- Carriage of a grinder's vertical feed: it ties spindle holder, guide blocks and ball nut together. The head weighs 190 kg.
- Datum: midway between the rails, level with the holder's underside; the blocks' mounting plane.
- Four blocks, 60 × 98 mm, at ±135 mm, 55 and 305 mm up, each with four M8 threads on a 40 mm square. The left pair's outer sides locate the carriage.
- Nut bracket: four M8 threads at ±25 mm, 195.5 and 219.5 mm up; grease port 235 mm up.
- Iron holder in front, 350 × 220 mm: six M12 screws at ±148 mm, 16, 110 and 200 mm up; two 10 mm dowels 155 mm up.
- Linear scale at the left edge, 172 mm out, two M6 screws 250 mm apart. A drag-chain arm on each side, 250 mm up.
- Grinding pushes up with 300 N, up to 315 mm in front of the feed screw. The nut may push 10 kN briefly.
- 40 a year.

This plate lies in the path of the grinding force, so it must be stiff and stay flat. The force loads each pair of blocks with up to 300 × 315 / 250 = 378 N.

I make it of GJL-300, which damps well and expands with the iron holder. It is cast from a foam pattern, so no permanent pattern is needed for 40 a year, then stress-relieved and milled on both faces.

It is 30 mm thick, which gives the M12 screws thread right through. Four recesses in the back, 14 mm deep, save about 3 kg. Between them a band 95 mm high stays solid, where the nut pushes. The holder covers many of the M8 screws, so all their heads are sunk, with 16 mm of iron left beneath.

At the left a lip stands 4 mm proud, and the left blocks lie against it. The edge beside it is milled as the scale's seat.

The part in CadQuery (millimetres):

```python
"""Lift plate. Origin: middle of the lower edge of its back; y is up."""

import math
import cadquery as cq


def both(u, *vs):
    """A pattern that is symmetric about the middle: -u and +u at each v."""
    return [(side * u, v) for v in vs for side in (-1, 1)]


def corners(u, v):
    return both(u, -v, v)


def around(centres, pattern):
    return [(a + u, b + v) for a, b in centres for u, v in pattern]


def span(size, middle=0):
    return middle - size / 2, middle + size / 2


CAST_R = 10
Z_GUIDE = dict(w=28, h=26, length=520, pitch=80, m=8, seat=14, block_w=60, block_l=98, top=45, holes=40)
Z_RAIL_X = 135
SHOULDER = 4
FEED_RANGE = (-130, 5)
NUT_FLANGE = 10
NUT_BRACKET_L = 45
NUT_BRACKET_SCREWS = corners(25, 12)
NIPPLE_WAY = 16
CAP_T = 8
BUFFER_L = 12
Z_SCREW_Z = 1500
RECESS_DEPTH = 14
CARRIAGE_STOCK = 3
CHAIN_PITCH = 50
HEAD_CHAIN = dict(w=46, bow=8, fixed=1, moving=2, height=285)
HEAD_CHAIN_Z = 1435
CHAIN_ARM_X = 158
CHAIN_BRACKET_SCREWS = [(0, -12), (0, 12)]
LIFT_T = 30
LIFT_W = 350
LIFT_Z = 1235
LIFT_H = 360
LIFT_SEAT = 16
Z_BLOCKS, LIFT_EYES, LIFT_EDGE = both(Z_RAIL_X, 55, 305), both(100, LIFT_T / 2), -Z_RAIL_X - Z_GUIDE["block_w"] / 2
LIFT_RECESSES = [(span(80, x), ys) for x in (-50, 50) for ys in ((20, 165), (260, 335))]
SCALE_AT = (LIFT_H / 2, 12)
SCALE_SCREWS = [(0, -125), (0, 125)]
SCALE_SEAT = CARRIAGE_STOCK - LIFT_W / 2
HOLDER_BOLTS = both(148, 16, 110, 200)
HOLDER_DOWELS = both(148, 155)
METRIC = {3: (0.5, 3.4, 5.5, 2.5), 4: (0.7, 4.5, 7, 3), 5: (0.8, 5.5, 8.5, 4), 6: (1, 6.6, 10, 5), 8: (1.25, 9, 13, 6),
          10: (1.5, 11, 16, 8), 12: (1.75, 13.5, 18, 10), 16: (2, 17.5, 24, 14)}
DOWEL_D = 10
PIN_GRIP = 0.02


def tap_drill(m):
    return round(m - METRIC[m][0] + 0.01, 1)


def nut_face(travel):
    """Where the ball nut's outer flange face stands on its screw."""
    return -CAP_T - BUFFER_L - travel[1]


def nut_bracket_middle(travel):
    return nut_face(travel) - NUT_FLANGE - NUT_BRACKET_L / 2


def chain_offset(chain):
    """How much further from the bow its moving end lies than its fixed end."""
    return CHAIN_PITCH * (chain["moving"] - chain["fixed"])


def block(xs, ys, zs):
    """A block between limits."""
    size = (xs[1] - xs[0], ys[1] - ys[0], zs[1] - zs[0])
    return cq.Workplane("XY").box(*size, centered=False).translate((xs[0], ys[0], zs[0]))


def tapped(m, face, depth, at):
    """Blind threads, drilled three pitches deeper; the sign of depth is the way in."""
    drilled = depth + math.copysign(3 * METRIC[m][0], depth)
    threads = face.pushPoints(at).circle(m / 2).extrude(depth)
    return threads.union(face.pushPoints(at).circle(tap_drill(m) / 2).extrude(drilled))


def lift_nut_screws():
    return around([(0, Z_SCREW_Z + nut_bracket_middle(FEED_RANGE) - LIFT_Z)], NUT_BRACKET_SCREWS)


def lift_nipple_way():
    return [(0, Z_SCREW_Z + nut_face(FEED_RANGE) - NUT_FLANGE / 2 - LIFT_Z)]


part = block(span(LIFT_W), (0, LIFT_H), (-SHOULDER, LIFT_T)).edges("|Z").fillet(CAST_R)

# recesses between the ribs and pads, on the side of the blocks
for xs, ys in LIFT_RECESSES:
    recess = block(xs, ys, (-2 * SHOULDER, RECESS_DEPTH))
    part = part.cut(recess.edges("|Z").fillet(CAST_R + 2).faces(">Z").edges().fillet(CAST_R))

# the master rail's blocks lie against the edge that is left standing
part = part.cut(block((LIFT_EDGE, LIFT_W), (0, LIFT_H), (-SHOULDER, 0)))
part = part.cut(block((-LIFT_W, SCALE_SEAT), (0, LIFT_H), (-SHOULDER, LIFT_T)))

block_holes = corners(Z_GUIDE["holes"] / 2, Z_GUIDE["holes"] / 2)
part = (
    part.copyWorkplane(cq.Workplane("XY", origin=(0, 0, LIFT_T)))
    .pushPoints(around(Z_BLOCKS, block_holes) + lift_nut_screws())
    .cboreHole(METRIC[8][1], METRIC[8][2] + 1, LIFT_T - LIFT_SEAT)
    .pushPoints(HOLDER_BOLTS).hole(12)
    .pushPoints(HOLDER_DOWELS).hole(DOWEL_D - PIN_GRIP)
    .pushPoints(lift_nipple_way()).hole(NIPPLE_WAY)
)

chain_screws = around(both(CHAIN_ARM_X, HEAD_CHAIN_Z + chain_offset(HEAD_CHAIN) - LIFT_Z), CHAIN_BRACKET_SCREWS)
part = part.cut(tapped(6, cq.Workplane("XY", origin=(0, 0, LIFT_T)), -14, chain_screws))
part = part.cut(tapped(10, cq.Workplane("XZ", origin=(0, LIFT_H, 0)), 18, LIFT_EYES))  # for eye bolts
scale_screws = around([SCALE_AT], [(y, 0) for _, y in SCALE_SCREWS])
part = part.cut(tapped(6, cq.Workplane("YZ", origin=(SCALE_SEAT, 0, 0)), 16, scale_screws))

result = part
```
